Each of the robot's two uprights is a 20 x 40 mm steel tube that needs a clean cover on its inner side. The same part should fit left and right: 1,000 a year. Datum, in mm: x out from the robot's middle, y up along the upright, z forward from the tube's middle.

- Tube centre at x 205.5, moving out to 221.5 between y 370 and 420 and back between 865 and 915.
- Cover from y 249 to 950; a shoulder shell continues above.
- The outer cover meets yours 5.5 outside the tube's centre and is 75 deep, front to back. Its bosses for 2.9 mm screws stand at y 275, 520, 740 and 935, z ±27.5, with tips 3 outside the tube's centre. Screws enter from your side.
- A tray mounting block, 60 high and 54 deep, comes through at y 601.
- The lower tray's edge is at x 187, near y 310.

Load: knocks from boxes.

A long channel with bosses, needed 1,000 times a year, is a clear case for injection-moulded ABS. It is symmetrical front to back, so one mould serves both sides.

The channel is 701 mm long, 75 mm deep and 19 mm from face to seam, with 2.5 mm walls. It follows the tube's step. Its face is at x 192 at the lower tray, which leaves 5 mm to the tray's edge and 1 mm between wall and tube.

At each screw station a saddle sits on the tube and straddles its 40 mm depth with 0.2 to 0.5 mm play, so the cover cannot shift or be pushed in when a box hits it. Beside the tube, eight wells reach out to meet the other cover's bosses; the screw heads disappear inside them. A 61 x 55 mm opening lets the tray block through with 0.5 mm all round.

The part in CadQuery (millimetres):

```python
"""Inner cover."""

import math
import cadquery as cq

CLEAR = {3: 3.4, 4: 4.5, 5: 5.5, 6: 6.6, 8: 9}
WELL_D = 7
WALL, DRAFT = 2.5, 1  # of the mouldings
BASE_W = 454
FRAME_DEPTH = 75
TUBE = (20, 40, 2)
TUBE_X = 205.5
JOG = 16
JOGS = (370, 420, 865, 915)
COVER_IN = -13.5
COVER_SEAM = 5.5
COVER_R = 30
INNER_SPAN = (249, 950)
INNER_EDGE = 4
COVER_STATIONS, COVER_BOSS_Z, BOSS_MEET = (275, 520, 740, 935), 27.5, 3
SEAM_X = TUBE_X + COVER_SEAM
BLOCK = (20, 60, 54)
BLOCK_Y = 601


def tan(angle):
    return math.tan(math.radians(angle))


def peg(d, height, start=0.0):
    """A boss or a cored hole: d across at its tip, and widening inward."""
    return cq.Solid.makeCone(
        d / 2, d / 2 + height * tan(DRAFT), height, cq.Vector(-start, 0, 0), cq.Vector(-1, 0, 0)
    )


def jog_points(x, y0, y1):
    """The line of an upright, which steps outward between the lower tray and the shoulder."""
    return [(x, y0), *[(x + JOG * out, y) for out, y in zip((0, 1, 1, 0), JOGS)], (x, y1)]


def tube_x(y):
    return TUBE_X + JOG * (JOGS[1] <= y <= JOGS[2])


def inner_skin(inset=0.0):
    """The cover's body, swept along the seam line with its closed face inward."""
    points = jog_points(SEAM_X, INNER_SPAN[0] - 10, INNER_SPAN[1] + 10)
    path = cq.Wire.makePolygon([cq.Vector(x, y, 0) for x, y in points]).fillet(COVER_R)

    def half(n):
        return FRAME_DEPTH / 2 - inset - n * tan(DRAFT)

    top = COVER_SEAM - COVER_IN - inset
    rim = -1 if inset else 0
    section = (
        cq.Sketch()
        .polygon([
            (rim, -half(rim)),
            (top, -half(top)),
            (top, half(top)),
            (rim, half(rim)),
            (rim, -half(rim)),
        ])
        .vertices(">X")
        .fillet(INNER_EDGE - inset)
    )
    start = cq.Plane(origin=(*points[0], 0), xDir=(-1, 0, 0), normal=(0, 1, 0))
    return cq.Workplane(start).placeSketch(section).sweep(path, transition="transformed")


def at_screws(shape):
    """The shape at every screw of the cover."""
    points = [(tube_x(y) + BOSS_MEET, y, s * COVER_BOSS_Z) for y in COVER_STATIONS for s in (-1, 1)]
    return cq.Workplane("XY").pushPoints(points).eachpoint(lambda loc: shape.moved(loc))


WELL_DEPTH = BOSS_MEET - COVER_IN

# the ends lean inward with the draft
REACH = 40
lean = REACH * tan(DRAFT)
between_ends = (
    cq.Workplane("XY")
    .polyline([
        (SEAM_X - REACH, INNER_SPAN[0] + lean),
        (SEAM_X + REACH, INNER_SPAN[0] - lean),
        (SEAM_X + REACH, INNER_SPAN[1] + lean),
        (SEAM_X - REACH, INNER_SPAN[1] - lean),
    ])
    .close()
    .extrude(FRAME_DEPTH, both=True)
)

cover = inner_skin().cut(inner_skin(WALL)).intersect(between_ends)

screw_hole = cq.Solid.makeCylinder(CLEAR[3] / 2, 2 * WALL, cq.Vector(-WALL, 0, 0), cq.Vector(1, 0, 0))
cover = (
    cover.union(at_screws(peg(WELL_D + 3, WELL_DEPTH - 1)))
    .cut(at_screws(peg(WELL_D - 0.5, WELL_DEPTH, WALL)))
    .cut(at_screws(screw_hole))
)

for y in COVER_STATIONS:  # saddles that sit on the tube
    x = tube_x(y) + COVER_IN + 1
    saddle = cq.Workplane("YZ", origin=(x, y, 0)).rect(2, TUBE[1] + 7).extrude(12, taper=DRAFT)
    seat = (
        cq.Workplane(cq.Plane(origin=(x + 14.5, y, 0), xDir=(0, 1, 0), normal=(-1, 0, 0)))
        .rect(6, TUBE[1] + 0.6)
        .extrude(12, taper=DRAFT)
    )
    cover = cover.union(saddle).cut(seat)

block_opening = (
    cq.Workplane("YZ", origin=(0, BLOCK_Y, 0))
    .rect(BLOCK[1] + 1, BLOCK[2] + 1)
    .extrude(BASE_W)
    .edges("|X")
    .fillet(0.8)
)

result = cover.cut(block_opening)
```
